If a fitter unscrews an air needle too far, its seal leaves its gland and the knee loses its air. One small part should stop both needles in time. It lies on a flat aluminium face. Datum: the axis of an M4 vent screw that stands square to the face; its 5.4 mm flange can clamp something 1 mm thick. The needles stand 5.8 mm to each side and 1 mm behind it, leaning 5°. Each has a 3.8 mm neck at the face, between a 5.9 mm head above and a 5.9 mm shoulder below, which must be caught as it rises to the face. The face is 24 mm wide and ends 5.3 mm behind the screw. Ahead of the screw a round wall, 41 mm in diameter, rises from the face and bulges to within 3.14 mm of the screw's axis. The needles are already in place when your part goes on, from behind. Rain and sweat reach it. 400 a year.

A flat comb does it: it slides between the needles' heads and shoulders, and the vent screw then locks it, so there is no extra fastener. I laser-cut it from 1 mm stainless 301, tumble the edges smooth and blacken it. Spring-hard sheet keeps its thin fingers straight if someone turns a needle hard against them.

The plate is 20 × 7.8 mm with R1 corners, inside the edges of the face and 0.1 mm short of the wall ahead. Two slots, 4.2 mm wide, open forward and end in half circles about the needles' axes. They leave 0.2 mm around each neck, which also allows for the lean, and overlap the shoulder by about 0.85 mm a side. The centre hole is 4.1 mm for the M4 screw. Between it and each slot there is 1.65 mm of metal, partly under the screw's flange.

CAD program (FreeCAD, mm):

```python
"""Needle keeper."""

import math
import FreeCAD as App
import Part
from FreeCAD import Vector

RIB_X = 24.6
RIB_TOP = 95
RIB_TILT = 5
VALVE_Y = 5.8
GALLERY_DEPTH = 11
STEM_D = 4
KEEPER_T, KEEPER_FRONT, KEEPER_REAR, KEEPER_HALF, KEEPER_CORNER = 1, 20.6, 28.4, 10, 1  # a thin plate under the needles' heads stops them at fully open
KEEPER_SLOT, KEEPER_PLAY = 4.2, 0.05


def polar(r, angle, about=(0, 0)):
    return about[0] + r * math.cos(math.radians(angle)), about[1] + r * math.sin(math.radians(angle))


def rib_point(depth, back=0, y=0):
    """A point in the aluminium under the face: depth along the needles' slope, back from their axes."""
    x, z = polar(back, -RIB_TILT, polar(-depth, 90 - RIB_TILT, (RIB_X, RIB_TOP)))
    return Vector(x, y, z)


SIDES = (-1, 1)
GALLERY = rib_point(GALLERY_DEPTH)
INLET = Vector(GALLERY.x, 0, RIB_TOP)


def make_slot(start, end, y):
    """A slot along x with a round end, open at its start."""
    r = KEEPER_SLOT / 2
    a, b = Vector(start, y - r, 0), Vector(end, y - r, 0)
    c, d = Vector(end, y + r, 0), Vector(start, y + r, 0)
    wire = Part.Wire([
        Part.LineSegment(a, b).toShape(),
        Part.Arc(b, Vector(end + r, y, 0), c).toShape(),
        Part.LineSegment(c, d).toShape(),
        Part.LineSegment(d, a).toShape(),
    ])
    return Part.Face(wire).extrude(Vector(0, 0, KEEPER_T))


def make_needle_keeper():
    """A comb that slides into the necks of both needles; x runs rearward from the vent screw's axis."""
    front, rear, needle = (x - INLET.x for x in (KEEPER_FRONT, KEEPER_REAR, RIB_X))
    keeper = Part.makeBox(rear - front, 2 * KEEPER_HALF, KEEPER_T, Vector(front, -KEEPER_HALF, 0))
    corners = [e for e in keeper.Edges if e.BoundBox.ZLength > KEEPER_T / 2]
    keeper = keeper.makeFillet(KEEPER_CORNER, corners)
    for s in SIDES:
        keeper = keeper.cut(make_slot(front - KEEPER_SLOT, needle, s * VALVE_Y))
    return keeper.cut(Part.makeCylinder(STEM_D / 2 + KEEPER_PLAY, KEEPER_T))


result = make_needle_keeper()
Part.show(result)
```
